Behind the propeller of a model aircraft we need the turning disc that closes the back of the spinner and centres it. Distances run forward from the motor mount's face, which has a 20 mm radius. The aluminium yoke that carries the blades is a bar 12 mm wide, with its back at 9 mm. It bears on a clamping cone 12 mm in diameter, whose 10 mm spigot runs from 7.4 to 9 mm. The spinner shell starts at 9 mm with 18.2 mm outside radius and a 1.6 mm wall, narrows forward to an inside radius of 16.17 mm at 10.5 mm, and must turn with the yoke. Motor screw heads stand 1.05 mm proud of the mount. The assembly spins at up to 12,800 rpm, close to a warm motor. 6,000 a year.

At 12,800 rpm the disc has to stay round and run true, so it is moulded in glass-filled nylon, which is stiff and stands the motor's warmth.

The outside is a cone from 20 mm radius at the mount to 18.2 mm at the spinner, which carries on the line of the nose. It starts 1.5 mm from the mount, clear of the screw heads. Behind, it is hollow, with walls of about 1.6 mm.

The propeller's clamping force must not pass through plastic, which would creep and loosen. The spigot, 1.6 mm long, passes through a 10.2 mm hole and bears on the yoke, metal on metal. A front face of the same 1.6 mm would leave nothing for the moulding's tolerance: only 0.05 mm too thick, it would keep the spigot off the yoke and take the clamping force itself. So the hollow runs to 7.5 mm from the mount, for a face of 1.5 ± 0.05 mm; the disc is only held between, with about 0.1 mm of play.

A ring 1.5 mm high on the front face centres the spinner from inside. A gap of 12.2 mm across the ring fits over the yoke and makes the disc turn with it. All of it draws straight from a two-part mould.

The model, in build123d:

```python
"""Spinner base."""

from build123d import *

COWL_R = (20, 24.2, 27)
SPINNER_GAP, YOKE_U = 1.5, 9
SPINNER = [(18.2, YOKE_U), (14.6, 20), (10, 31), (6.6, 37.6), (4.2, 40.5)]  # outside radius, distance from the mount's face
SPINNER_WALL = 1.6
CONE_SPIGOT_D = 10
CONE_L = YOKE_U - SPINNER_WALL - SPINNER_GAP
FACE_PLAY = 0.1  # the face is thinner than the spigot is long, so that the spigot bears on the yoke; face 1.5 +/- 0.05
YOKE_W = 12
FOOT = (Align.CENTER, Align.CENTER, Align.MIN)


def spinner_base_hollow():
    with BuildPart() as hollow:
        with Locations((0, 0, SPINNER_GAP)):
            Cone(COWL_R[0] - SPINNER_WALL, SPINNER[0][0] - SPINNER_WALL + 0.4, CONE_L + FACE_PLAY, align=FOOT)
        fillet(hollow.edges().group_by(Axis.Z)[-1], SPINNER_WALL / 2)
    return hollow.part


with BuildPart() as base:
    with Locations((0, 0, SPINNER_GAP)):
        Cone(COWL_R[0], SPINNER[0][0], YOKE_U - SPINNER_GAP, align=FOOT)
    add(spinner_base_hollow(), mode=Mode.SUBTRACT)
    with BuildSketch(Plane.XY.offset(YOKE_U)):  # the rim centres the spinner and keys on the yoke
        Circle(SPINNER[0][0] - SPINNER_WALL - 0.6)
        Circle(SPINNER[0][0] - 2 * SPINNER_WALL - 0.6, mode=Mode.SUBTRACT)
        Rectangle(3 * COWL_R[0], YOKE_W + 0.2, mode=Mode.SUBTRACT)
    extrude(amount=1.5)
    Cylinder(CONE_SPIGOT_D / 2 + 0.1, 3 * YOKE_U, mode=Mode.SUBTRACT)

result = base.part
```
